In an exhausted chemical cabinet, drums and canisters stand on 21 rollers, each of which needs a fixed axle that also ties the two side rails of its deck together. The rails are PP sheet, 15 mm thick and 360 mm apart, and will be bored to suit the axle; at each end of a roller a plastic bush, 24 mm long and at most 45 mm across where it sits in the roller, turns on the axle 1 mm from the rail. The worst case is a 3000 N drum on only four rollers, each loaded at one end, so that one bush bears 750 N; acid fumes and spills reach the axles, and with 20 cabinets a year we need 420.

A plain rod does both jobs, so the axle is PP rod sawn to length and chamfered, with no shoulder, thread or groove. PP withstands the spills and can be welded to the PP rails, which needs no fasteners and makes rails and axles one frame.

The length is 360 + 2 x 15 = 390 mm, so the ends lie flush with the outer faces of the rails, where the welds go. Square ends would leave no seam for the welding rod, and a bead on top would stand proud, where the drum decks have only 1.5 mm to the cabinet's walls. So each end has a chamfer of 3 mm at 45°; the bead fills it and is trimmed flush.

Bending beside the rail sets the diameter. The load acts in the middle of the bush, 1 + 12 = 13 mm from the rail. A 20 mm rod would see 750 N x 13 mm / 785 mm³ = 12 MPa there, against about 30 MPa at yield. A 15 mm rod would see 750 x 13 / 331 = 29 MPa and have nothing in hand.

That yield holds only for a short load, though. A drum stands here for weeks, and PP creeps: for so long it bears only about 10 MPa, which a 20 mm rod would exceed by about a quarter. So the axle is 25 mm thick, which gives 750 x 13 / 1534 = 6.4 MPa. The designers of rails and bushes are asked for bores of 25 mm and 25.3 mm to suit, and the bush keeps a wall of almost 10 mm.

The part in OpenSCAD (millimetres):

```openscad
// Roller axle.

$fn = 96;

WALL = 15;
ROLLER_LENGTH = 358;
AXLE_D = 25;  // keeps the stress under a standing drum below what PP bears for weeks
RAIL_GAP = 1;
DECK_WIDTH = ROLLER_LENGTH + 2 * (RAIL_GAP + WALL);
CHAMFER = 3;  // seam for the weld to the rail

hull() {
    cylinder(d = AXLE_D, h = DECK_WIDTH - 2 * CHAMFER, center = true);
    cylinder(d = AXLE_D - 2 * CHAMFER, h = DECK_WIDTH, center = true);
}
```
